An oven's control panel is sunk 24 mm into the front of its housing, and this part finishes the recess: its outer side wall, the upright face of the frame beside it, and the rear part of its floor and ceiling, so that no finger reaches the mains parts behind. Measured back from the housing's front, out from the cabinet's side and up from the bench, the panel's side flange stands 125.4 mm out and reaches 44 mm back, with ST4.2 tapping screws 36 mm back at heights of 70, 200 and 330 mm; the housing's own floor and roof show as lips at heights of 27 and 399 mm that turn back 8 mm and stop 2.4 mm from the cabinet, and beyond 126 mm out their front faces end at heights of 24.6 and 401.4 mm, where the upright face meets them; and a corner post lies 1.2 mm back, from 128.4 to 141 mm out, where the side cover begins. It holds the panel's outer edge against the push on keys and switch, in room air; 600 a year.

Four surfaces have to meet round one recess, so they are folded from one sheet of 1.2 mm DC01. Separate strips would each need locating and would leave more seams in plain view. It is laser cut, bent, welded into the housing and powder coated with it.

The side wall stands 126 mm out, 0.6 mm from the panel's flange, so that a coated panel still slides in. It runs 44 mm back: 24 mm for the recess and 20 mm to back the flange. Three 4.8 mm holes pass the panel's screws, which are driven from the side where the cover comes off.

At the front the sheet turns outward for 15 mm. That makes the frame's upright face and laps over the corner post, where it can be spot welded.

Two sills fold inward, flush with the lips of floor and roof. They start where the lips end and are 17.2 mm deep, which carries them 1.2 mm past the panel's face, so along its lower and upper edges only the 0.6 mm of play that lets the panel slide in stays open. At the cabinet's side the sills stop 2.4 mm short, as the lips do; that slit is too narrow for a finger. Relief cuts let the wall's bends end beside each other without tearing.

CAD program (FreeCAD, mm):

```python
"""Recess liner. The recess's side wall, folded out into the frame's upright face and in into two sills.
x runs forward from the housing's back, so its front is x = 349; y = 0 is the cabinet's side, and outward is -y; z = 0 is the bench."""

import FreeCAD as App
import Part
from FreeCAD import Vector
import math

X, Y, Z = Vector(1, 0, 0), Vector(0, 1, 0), Vector(0, 0, 1)
SIDES = (-1, 1)
SHEET = 1.2
BEND = 2 * SHEET  # outside radius
CLEAR = {3: 3.4, 4: 4.5, 4.2: 4.8, 5: 5.5, 6: 6.6, 6.35: 7, 8: 9}
FOOT_H = 12
HEIGHT = 402
TOP = FOOT_H + HEIGHT
HOUSING_D, HOUSING_W, FRAME, RECESS = 349, 141, 15, 24
FRAME_LIP = 8  # of roof and floor, as far as the gooseneck reaches; the liner's two sills, welded on flush, make the rest
POST_ENDS = (FOOT_H + FRAME - BEND, TOP - FRAME + BEND)
PANEL_X, PANEL_W = HOUSING_D - RECESS, HOUSING_W - FRAME
PANEL_FLANGES = (20, 40)  # at the post and at the cabinet
PANEL_SCREW_ZS, PANEL_SCREW_EDGE = (70, 200, 330), 8
POST_SCREWS = [Vector(PANEL_X - PANEL_FLANGES[0] + PANEL_SCREW_EDGE, -PANEL_W, z) for z in PANEL_SCREW_ZS]


def slab(xs, ys, zs):
    size = [abs(b - a) for a, b in (xs, ys, zs)]
    return Part.makeBox(*size, Vector(min(xs), min(ys), min(zs)))


def holes(points, way, d, depth=5):
    return [Part.makeCylinder(d / 2, depth, p, way * -1) for p in points]


def flange(a, b, inward, up, height, t=SHEET):
    """A square bend and its leg along the outside edge a-b. The face it is folded from lies toward inward."""
    outer = 2 * t

    def at(i, u):
        return a + inward * i + up * u

    def bend(start, radius, end):
        mid = outer - radius * math.sqrt(0.5)
        return Part.Arc(start, at(mid, mid), end).toShape()

    profile = Part.Wire([
        bend(at(outer, 0), outer, at(0, outer)),
        Part.LineSegment(at(0, outer), at(0, height)).toShape(),
        Part.LineSegment(at(0, height), at(t, height)).toShape(),
        Part.LineSegment(at(t, height), at(t, outer)).toShape(),
        bend(at(t, outer), outer - t, at(outer, t)),
        Part.LineSegment(at(outer, t), at(outer, 0)).toShape(),
    ])
    return Part.Face(profile).extrude(b - a)


x1, y, z0, z1 = HOUSING_D - FRAME_LIP, -PANEL_W - SHEET, FOOT_H + FRAME - SHEET, TOP - FRAME + SHEET
liner = slab((PANEL_X - PANEL_FLANGES[0], x1), (y, -PANEL_W), (z0 + BEND, z1 - BEND))
liner = liner.fuse(slab((x1, HOUSING_D - BEND), (y, -PANEL_W), POST_ENDS))
liner = liner.fuse(flange(*[Vector(HOUSING_D, -PANEL_W, z) for z in POST_ENDS], X * -1, Y * -1, FRAME))
for z, way in ((z0, Z), (z1, Z * -1)):
    liner = liner.cut(slab((x1, x1 + SHEET), (y, -PANEL_W), [z + s * (BEND + SHEET / 2) for s in SIDES]))  # bend relief
    liner = liner.fuse(flange(Vector(PANEL_X - SHEET, y, z), Vector(x1, y, z), way, Y, -y - BEND))
liner = liner.cut(holes(POST_SCREWS, Y, CLEAR[4.2]))

result = liner.removeSplitter()
Part.show(result)
```
